- Outer closing piece of a rod eye that rocks on a 40 mm pin, on a robot that gets hosed down.
- Datum: the inner face of the M40×1.5 lock nut, 58 across. Distances run toward the eye.
- The needle bearing's inner ring, 40 bore, begins at 11.5. The nut clamps it through this part.
- The eye's milled face, 77 across, lies at 5.1.
- A polymer thrust washer, 48 × 74 × 2, goes between this part and that face. It must stay centred, with 0.1 of play.
- A sealing ring in the eye, for a 45 mm shaft, runs from 6 to 11.
- The eye's moving parts must not be clamped.
- 4,800 a year.

Clamping force and side guidance need separate paths: the nut must squeeze the inner ring hard while the eye stays free. One stepped washer gives both.

- The sleeve, 45 mm across, runs the full 11.5 mm from nut to inner ring. It takes the clamp and is the seal's track.
- A 74 mm flange, 3 mm thick, backs the thrust washer over nearly its whole width. From 3 mm, the 2 mm washer ends at 5.0, which leaves the 0.1 of play.
- A 47.9 mm step, 2 mm long, centres the thrust washer.
- The 40.1 bore slides over the pin.

All steps lie on one axis and fall in one direction, so it is a lathe job from C45 tube. The flange is exposed, hence paint.

The part in build123d (millimetres):

```python
"""Support washer."""

from collections import namedtuple
from math import acos, atan2, cos, hypot, pi, radians, sin, tan
from build123d import *

def box(x0, x1, y0, y1, r=0):
    return [(x0 + r, y0 + r, r), (x1 - r, y0 + r, r), (x1 - r, y1 - r, r), (x0 + r, y1 - r, r)]


def centred(a, b, r=0):
    return box(-a / 2, a / 2, -b / 2, b / 2, r)


LEAD_IN = 0.8
PIPE_D = 9.728  # ISO 7, R 1/8
PITCH = {3: 0.5, 4: 0.7, 5: 0.8, 6: 1, 8: 1.25, PIPE_D: 0.907, 10: 1.5, 12: 1.75, 14: 2, 16: 2, 20: 1.5, 24: 3}
EYE_SLEEVE_D = 45
EYE_WASHER_D = 74
EYE_WASHER_T = 11.5
EYE_THRUST = (48, EYE_WASHER_D, 2)  # ISO 6525: a thrust washer on each face of an eye, with 0.1 of play each
Turned = namedtuple("Turned", "start outside inside threads grooves edge", defaults=((), (), (), LEAD_IN))
THRUST_PILOT_D = EYE_THRUST[0] - 0.1  # centres a thrust washer
SUPPORT_WASHER = Turned(0, [(EYE_WASHER_D, 3), (THRUST_PILOT_D, 3 + EYE_THRUST[2]), (EYE_SLEEVE_D, EYE_WASHER_T)], [(40.1, EYE_WASHER_T)], edge=0.4)


def each(places, piece):
    return [p * piece for p in places]


HERE = Location()
SEATS = ("seat", "bore", "pilot")


def tap_drill(d):
    return round(d - PITCH[d] + 0.001, 1)


def drilled_depth(cut):
    return cut.depth + (3 * PITCH[cut.d] if cut.kind == "tap" else 2 if cut.kind == "ream" else 0)


def outline(corners):
    """The face inside a line drawn taut round the corners."""
    pairs = list(zip(corners, corners[1:] + corners[:1]))
    normals = [atan2(b[1] - a[1], b[0] - a[0]) - acos((a[2] - b[2]) / hypot(b[0] - a[0], b[1] - a[1])) for a, b in pairs]
    rim = lambda c, n: (c[0] + c[2] * cos(n), c[1] + c[2] * sin(n))
    with BuildSketch() as sketch:
        with BuildLine():
            for (a, b), n, following in zip(pairs, normals, normals[1:] + normals[:1]):
                Line(rim(a, n), rim(b, n))
                if b[2]:
                    sweep_angle = (following - n) % (2 * pi) - (2 * pi if b[2] < 0 else 0)
                    ThreePointArc(rim(b, n), rim(b, n + sweep_angle / 2), rim(b, following))
        make_face()
    return sketch.face()


def prism(corners, plane, start, end, draft=0, edge=0):
    """An outline extruded along the plane's normal, narrowing by draft toward its end, where its edge is rounded."""
    way = plane.z_dir * (1 if end > start else -1)
    face = plane.offset(start) * outline(corners)
    with BuildPart() as part:
        extrude(face if face.normal_at().dot(way) > 0 else -face, abs(end - start), taper=draft)
        if edge:
            fillet(part.faces().sort_by(Axis((0, 0, 0), way))[-1].edges(), edge)
    return part.part


def revolved(profile):
    """The solid that a profile of (radius, z) sweeps about z."""
    with BuildPart() as part:
        with BuildSketch(Plane.XZ):
            Polygon(*[p for p, before in zip(profile, profile[-1:] + profile) if p != before], align=None)
        revolve(axis=Axis.Z)
    return part.part


def spun(profile, places=(HERE,), mode=Mode.ADD):
    add(each(places, revolved(profile)), mode=mode)


def ring(bore, outside, z0, z1, mode=Mode.ADD):
    spun([(bore / 2, z0), (outside / 2, z0), (outside / 2, z1), (bore / 2, z1)], mode=mode)


def machine(cuts):
    """Takes faces, seats and holes out of the piece."""
    rooms = []
    for cut in cuts:
        if cut.kind == "pad":
            rooms += each(cut.places, prism(centred(*cut.d), Plane.XY, 0, cut.depth))
            continue
        r, low = cut.d / 2, -cut.depth
        if cut.kind == "face":
            profile = [(0, 0), (r, 0), (r, cut.depth), (0, cut.depth)]
        elif cut.kind == "cone":
            profile = [(0, low), (r, low), (r + cut.depth * tan(radians(30)), 0), (0, 0)]
        elif cut.kind in SEATS:
            profile = [(0, low), (r, low), (r, -LEAD_IN), (r + LEAD_IN, 0), (0, 0)]
        elif cut.kind == "groove":
            profile = [(0, low), (r, low), (r, -cut.rough), (0, -cut.rough)]
        elif cut.kind == "spigot":
            profile = [(r, low), (cut.rough / 2, low), (cut.rough / 2, 0), (r - LEAD_IN, 0), (r, -LEAD_IN)]
        elif cut.kind == "track":
            profile = [(cut.rough / 2, low), (r, low), (r, 0), (cut.rough / 2, 0)]
        elif cut.kind == "countersunk":
            profile = [(0, low), (r, low), (r, r - cut.rough / 2), (cut.rough / 2, 0), (0, 0)]
        elif cut.kind in ("sink", "counterbore"):
            profile = [(0, low), (r, low), (r, 0), (0, 0)]
        else:
            core, end = {"tap": tap_drill(cut.d) / 2 if cut.kind == "tap" else 0, "ream": r, "drill": r}[cut.kind], -drilled_depth(cut)
            profile = [(0, end - core / tan(radians(59))), (core, end), (core, low), (r, low), (r, 0), (0, 0)]
        rooms += each(cut.places, revolved(profile))
    add(rooms, mode=Mode.SUBTRACT)


def stepped(start, steps, edge, outside):
    """The line (radius, z) along steps of a turned piece, with a chamfer on each edge that stands out."""
    sign, line = (1 if outside else -1), []
    for k, (d, end) in enumerate(steps):
        begin = steps[k - 1][1] if k else start
        proud = [d > 0 and (j in (-1, len(steps)) or sign * (d - steps[j][0]) > 3 * edge) for j in (k - 1, k + 1)]
        line += [(d / 2 - sign * edge, begin), (d / 2, begin + edge)] if proud[0] else [(d / 2, begin)]
        line += [(d / 2, end - edge), (d / 2 - sign * edge, end)] if proud[1] else [(d / 2, end)]
    return line


def turn(piece):
    """Revolves a turned piece and cuts its grooves."""
    inside = piece.inside or [(0, piece.outside[-1][1])]
    spun(stepped(piece.start, piece.outside, piece.edge, True) + stepped(piece.start, inside, piece.edge, False)[::-1])
    for d, z0, z1, outside in piece.grooves:
        ring(*((d, d + 8) if outside else (0, d)), z0, z1, Mode.SUBTRACT)


sizes = SUPPORT_WASHER
cuts = ()

with BuildPart() as part:
    turn(sizes)
    if cuts:
        machine(cuts)

result = part.part
```
